This is the piston of a reagent pump, needed 3,000 times a year. It moves 33.5 mm in an upright honed glass bore of 20 mm, dry above and wet below, and must seal against water, ethanol, salt solutions, dilute acids and bases at 10 to 40 °C. Measured from the cylinder's floor at the lowest position, its face stands 0.3 mm up, and a 6 mm drive screw with an M4 × 0.7 stud, 9.5 mm long, bears on its top at 14.3 mm; at full stroke that top enters a 10.8 mm hole in a deck whose underside is at 46.4 mm. The screw pushes with at most 84 N, when a shut outlet stalls the motor, and pulls with up to 41 N.

Chemistry and sealing decide this part. PTFE withstands all the listed reagents and slides on glass without grease. The shape is round, so it is turned from rod.

The body is 19.8 mm across, because PTFE grows with heat: by about 0.4% from 20 to 25 °C, where its crystal form changes, and by 0.00013 per K above. Up to 40 °C that makes (0.004 + 15 K × 0.00013) × 20 mm = 0.12 mm, inside the 0.2 mm of play. Only a lip of 20.08 mm touches the glass.

Behind the lip, a groove open to the dry top leaves it about 0.6 mm thick and takes an O-ring of 2 mm cord in a 1.7 mm wide seat. Squeezed by 15%, the ring keeps the lip pressed out as the PTFE creeps, yet stays out of the liquid. A narrower slot runs 2 mm deeper, which frees the lip to flex.

A 10 mm hub gives the M4 thread its length, and the hole stops 2 mm short of the wet face. With about 7.5 mm engaged, the pull gives 41 / (π × 4 × 7.5) = 0.4 MPa.

The model, in CadQuery:

```python
"""Piston. Its thin lip wipes the glass; an O-ring behind the lip, on the dry side, keeps it pressed.

Heights count from the wet face, which stands 0.3 mm above the cylinder's floor at the lowest position.
"""

import cadquery as cq

PRESS = 0.08
BORE = 20
STUD_D = 4
PISTON_H = 9
HUB_D = 10
HUB_TOP = 14
LIP_Z = 7.2
LIP_T = 0.6
PISTON_R, LIP_R = BORE / 2 - 0.1, (BORE + PRESS) / 2
PISTON = [(PISTON_R - 0.2, 0), (PISTON_R, 0.6), (PISTON_R, LIP_Z - 1.4), (LIP_R, LIP_Z - 0.6), (LIP_R, LIP_Z + 0.6),
          (PISTON_R, PISTON_H), (HUB_D / 2, PISTON_H), (HUB_D / 2, HUB_TOP - 0.5), (HUB_D / 2 - 0.5, HUB_TOP)]
LIP_GROOVES = [(1.7, LIP_Z - 1), (1, LIP_Z - 3)]  # width and floor: the O-ring's seat, and the relief that frees the lip
PISTON_TAP = (STUD_D, 0.7, 12, 10.7)


def ring(bore, d, z0, z1):
    return cq.Workplane("XY", origin=(0, 0, z0)).circle(d / 2).circle(bore / 2).extrude(z1 - z0)


def port(body, d, pitch, depth, tapped):
    """A flat-bottomed tapped hole, down from the top face."""
    body = body.faces(">Z").workplane().hole(d, tapped)
    return body.faces(">Z").workplane().hole(d - pitch, depth)


p = (
    cq.Workplane("XZ")
    .polyline([(0, 0), *PISTON, (0, HUB_TOP)])
    .close()
    .revolve(360, (0, 0), (0, 1))
)
for width, floor in LIP_GROOVES:
    p = p.cut(ring(BORE - 2 * (LIP_T + width), BORE - 2 * LIP_T, floor, PISTON_H))

result = port(p, *PISTON_TAP)
```
